- Job: front end of a 100 W servo motor. It carries the motor on a robot arm, and holds the front bearing and the stator.
- Datum: arm face at 0, rearward positive; x and y from the shaft axis.
- Arm: 46 mm bore right through, 3 mm deep or more; M5 socket screws from behind on a 70 mm circle at 45°, or M4 screws from the front on a 62.5 mm circle, 12.5° beside them. Outline 60 mm square.
- Bearing 12 × 28 × 8, from −3 to 5. It gives 96 N across and 57 N forward.
- Pulley turns ahead of −6.5.
- Stator: 56 h6 rim from 12 to 20, then a square face at 20. Winding reaches forward to 6.8, 52.6 across.
- Four M3 tie screws at (±17.3, ±26.3) reach 6.4 past the face at 20; a 2 mm earth pin at (26.3, 17.3) reaches 8.
- Torque 0.95 N m; up to 110 °C.
- 6,000 a year.

The bracket links three round fits that must share one axis: pilot, bearing and stator. At 6,000 a year I die-cast it in A380 and turn only those seats and the faces beside them. Pilot, flange face and the 28 mm bearing seat come from one setting.

The bearing stops against a shoulder at 5 mm. A circlip in a 29.4 mm groove takes the 57 N forward. The 56 mm register is 8.3 mm deep, so the stator seats on the face at 20 mm and not on the register's floor.

The flange is 5.5 mm thick. Behind it the corners are scalloped by 9.7 mm for the M5 heads. A plain 8.5 mm head clears the cast wall by 0.30 mm, and a knurled one, up to 8.72 mm, by 0.19 mm. Scallops of 9.45 mm would leave the plain head only 0.05 mm, and the knurled one would foul the wall by 0.06 mm. The tapped M4 holes run on into the body behind the flange. A relief behind the nose keeps the walls near 3 mm around the bearing, and four ribs bridge it. The cavity floor at 5.5 mm clears the winding by 1.3 mm. The M3 threads are 7.5 mm deep.

CAD program (build123d, mm):

```python
"""Front bracket."""

import functools
import math
from build123d import *

FLANGE, FLANGE_T, FLANGE_CORNER = 60, 5.5, 3.2
BOLT_CIRCLE, BOLT_HOLE = 70, 5.8  # standard 60 servo flange, for M5
TAP_CIRCLE, TAP_ANGLE, TAP_DEPTH = 62.5, 57.5, 6.5  # four M4
PILOT_D, PILOT_L, NOSE_D, NOSE_L = 46, 3, 45, 6
BRACKET_L = 20
BAND_L = 8
SCALLOP, SCALLOP_R, EDGE_R = 9.7, 4, 1.5  # the corners give way to the mounting screws, whose knurled heads reach 8.72
TIE_X = 17.3
TIE_Y = 26.3
TIE_DEPTH = 7.5
BOND_PLACE = (TIE_Y, TIE_X)
BOND_D = 2
BOND_L = 16
DRAFT, CORE_DRAFT, PIN_DRAFT, STOCK, LEAD_IN = 1, 2, 3, 0.5, 0.3
REGISTER_D, REGISTER_PLAY = 56, 0.3  # centres the bracket on the stator
ROOM_D, BRACKET_FLOOR = 53.8, 5.5
BOSS_D, BOSS_END, SHOULDER_D = 34, 7.5, 24
RELIEF_D, RELIEF_FLOOR, RIB_T = 40.6, -2.5, 2.5
FRONT_BEARING, FRONT_BEARING_AT = (12, 28, 8, 17.1, 17.7), -3  # 6001-2Z C3, located
BORE_GROOVE_D, BORE_GROOVE_W, BORE_CLIP_T = 29.4, 1.3, 1.2  # DIN 472 28
CLIP_PLAY = 0.04  # the groove is held to the bearing's shoulder by the flank that carries, so that the clip always enters
BORE_GROOVE_AT = FRONT_BEARING_AT - BORE_CLIP_T - CLIP_PLAY
SHEET = 0.5
FRONT_SHEETS = 16
ON_FLOOR = (Align.CENTER, Align.CENTER, Align.MIN)


def slope(length, degrees):
    return length * math.tan(math.radians(degrees))


def polar(radius, degrees):
    return radius * math.cos(math.radians(degrees)), radius * math.sin(math.radians(degrees))


def turned(points, degrees):
    c, s = polar(1, degrees)
    return [(x * c - y * s, x * s + y * c, *r) for x, y, *r in points]


def fourfold(quarter):
    """A closed outline from its upper right quarter."""
    half = quarter + [(-x, y, *r) for x, y, *r in reversed(quarter)]
    return half + turned(half, 180)


def on_circle(diameter, angles):
    return [polar(diameter / 2, a) for a in angles]


def shape(points, plane=Plane.XY):
    """A sketch through corners (x, y) or (x, y, radius)."""
    with BuildSketch(plane) as sketch:
        Polygon(*[p[:2] for p in points], align=None)
        for x, y, *radius in points:
            if radius:
                fillet(sketch.vertices().sort_by_distance((x, y, 0))[0], radius[0])
    return sketch.sketch


def section(points):
    """Half a section (radius, z), to be revolved."""
    return shape(points, Plane.XZ)


def drafted(points, start, end):
    """A prism that narrows from z = start to z = end, as it leaves the die."""
    with BuildPart() as prism:
        extrude(shape(points, Plane.XY.offset(start)), end - start)
        draft(prism.faces().sort_by(Axis.Z)[1:-1], Plane.XY.offset(start), DRAFT)
    return prism.part


def body_outline(width, inset=0):
    half, wall, edge = width / 2 - inset, width / 2 - SCALLOP - inset, EDGE_R - inset
    return fourfold([(half, wall, edge), (wall, wall, SCALLOP_R + inset), (wall, half, edge)])


TIE_PLACES = fourfold([(TIE_X, TIE_Y)])
BOLT_PLACES = on_circle(BOLT_CIRCLE, range(45, 360, 90))
TAP_PLACES = on_circle(TAP_CIRCLE, [TAP_ANGLE + a for a in range(0, 360, 90)])
THREADS = {2: (0.4, 1.6), 2.5: (0.45, 2.05), 3: (0.5, 2.5), 4: (0.7, 3.3)}
DRILL_POINT = 140


def drilled_depth(d, depth):
    """The full diameter of a tap drill runs 2.5 pitches past the thread."""
    return round(depth + 2.5 * THREADS[d][0], 1)


def tapped(d, depth):
    """A blind thread from z = 0 down, with the drill's point."""
    core, deep = THREADS[d][1] / 2, drilled_depth(d, depth)
    with BuildPart() as hole:
        revolve(section([(0, 0), (d / 2, 0), (d / 2, -depth), (core, -depth), (core, -deep), (0, -deep - slope(core, 90 - DRILL_POINT / 2))]), Axis.Z)
    return hole.part


def from_front(z, places):
    """Places for holes that are drilled toward +z."""
    return [Location((x, y, z), (180, 0, 0)) for x, y in places]


def from_rear(z, places):
    return [Location((x, y, z)) for x, y in places]


BEARING_END = FRONT_BEARING_AT + FRONT_BEARING[2]
BOND_DEPTH = BOND_L - BAND_L + 0.5
NOSE_CONTOUR = [(NOSE_D / 2 - 0.7, -NOSE_L), (NOSE_D / 2, -NOSE_L + 0.7), (NOSE_D / 2, -PILOT_L), (PILOT_D / 2, -PILOT_L + 0.5), (PILOT_D / 2, 0)]
FRONT_SEAT_CONTOUR = [(FRONT_BEARING[1] / 2 + LEAD_IN, -NOSE_L), (FRONT_BEARING[1] / 2, -NOSE_L + LEAD_IN), (FRONT_BEARING[1] / 2, BEARING_END), (SHOULDER_D / 2 - 1, BEARING_END)]


def register(sheets):
    """The bore that takes so many round sheets, from the casting's face at 0."""
    depth = sheets * SHEET + REGISTER_PLAY
    return [(REGISTER_D / 2 + LEAD_IN, 0), (REGISTER_D / 2, LEAD_IN), (REGISTER_D / 2, depth), (ROOM_D / 2 - 1, depth)]


FRONT_REGISTER = [(r, BRACKET_L - z) for r, z in register(FRONT_SHEETS)]


@functools.cache
def bracket_casting():
    """The die parts at the flange face."""
    face, end, tip = -STOCK, BRACKET_L + STOCK, -NOSE_L - STOCK
    half, room, seat = FLANGE / 2, ROOM_D / 2, FRONT_BEARING[1] / 2 - STOCK
    with BuildPart() as casting:
        add(drafted(fourfold([(half, half - FLANGE_CORNER), (half - FLANGE_CORNER, half)]), face, FLANGE_T))
        add(drafted(body_outline(FLANGE, slope(FLANGE_T + STOCK, DRAFT)), FLANGE_T, end))
        revolve(section([(0, face), (0, tip), (PILOT_D / 2 + STOCK - slope(NOSE_L, PIN_DRAFT), tip), (PILOT_D / 2 + STOCK, face)]), Axis.Z)
        # room for the end turns, round the bearing boss and a relief behind the nose
        relief, boss, mouth, ledge = RELIEF_D / 2, BOSS_D / 2, REGISTER_D / 2 - 0.3, FRONT_REGISTER[-1][1] + STOCK
        revolve(section([(0, end), (0, BOSS_END), (boss - slope(BOSS_END - RELIEF_FLOOR, PIN_DRAFT), BOSS_END, 0.8), (boss, RELIEF_FLOOR, 1), (relief - slope(BRACKET_FLOOR - RELIEF_FLOOR, PIN_DRAFT), RELIEF_FLOOR, 1),
                         (relief, BRACKET_FLOOR, 0.8), (room - slope(ledge - BRACKET_FLOOR, CORE_DRAFT), BRACKET_FLOOR, 1.5), (room, ledge), (mouth - slope(end - ledge, CORE_DRAFT), ledge), (mouth, end)]), Axis.Z, mode=Mode.SUBTRACT)
        with BuildSketch(Plane.XY.offset(RELIEF_FLOOR - 1)):
            with PolarLocations((relief + boss) / 2, 4, 45):
                Rectangle(relief - boss + 3, RIB_T + 0.5)
        extrude(amount=BRACKET_FLOOR - RELIEF_FLOOR, taper=PIN_DRAFT)
        # cored bearing bore
        step = BEARING_END - STOCK
        revolve(section([(0, tip), (seat + 0.2, tip), (seat + 0.2 - slope(step - tip, PIN_DRAFT), step), (SHOULDER_D / 2, step), (SHOULDER_D / 2 + slope(BOSS_END - step, PIN_DRAFT), BOSS_END), (0, BOSS_END)]), Axis.Z, mode=Mode.SUBTRACT)
    return casting.part


@functools.cache
def make_front_bracket():
    with BuildPart() as bracket:
        add(bracket_casting())
        # flange face, pilot and bearing seat in one setting
        revolve(section([(FLANGE, 0), (FLANGE, -NOSE_L - 1), (0, -NOSE_L - 1), (0, -NOSE_L), *NOSE_CONTOUR]), Axis.Z, mode=Mode.SUBTRACT)
        revolve(section([(0, BEARING_END), (0, -NOSE_L), *FRONT_SEAT_CONTOUR[:-1]]), Axis.Z, mode=Mode.SUBTRACT)
        with Locations((0, 0, BORE_GROOVE_AT)):
            Cylinder(BORE_GROOVE_D / 2, BORE_GROOVE_W, align=ON_FLOOR, mode=Mode.SUBTRACT)
        # rear face and register
        revolve(section([(FLANGE, BRACKET_L + 1), (FLANGE, BRACKET_L), *FRONT_REGISTER[:-1], (0, FRONT_REGISTER[-1][1]), (0, BRACKET_L + 1)]), Axis.Z, mode=Mode.SUBTRACT)
        with Locations(*from_front(0, BOLT_PLACES)):
            CounterSinkHole(BOLT_HOLE / 2, BOLT_HOLE / 2 + LEAD_IN, FLANGE_T + 1, 90)
        with Locations(*from_front(0, TAP_PLACES)):
            add(tapped(4, TAP_DEPTH), mode=Mode.SUBTRACT)
        with Locations(*from_rear(BRACKET_L, TIE_PLACES)):
            add(tapped(3, TIE_DEPTH), mode=Mode.SUBTRACT)
        with Locations((*BOND_PLACE, BRACKET_L)):
            CounterSinkHole(BOND_D / 2, BOND_D / 2 + LEAD_IN, BOND_DEPTH, 90)
    return bracket.part


result = make_front_bracket()
```
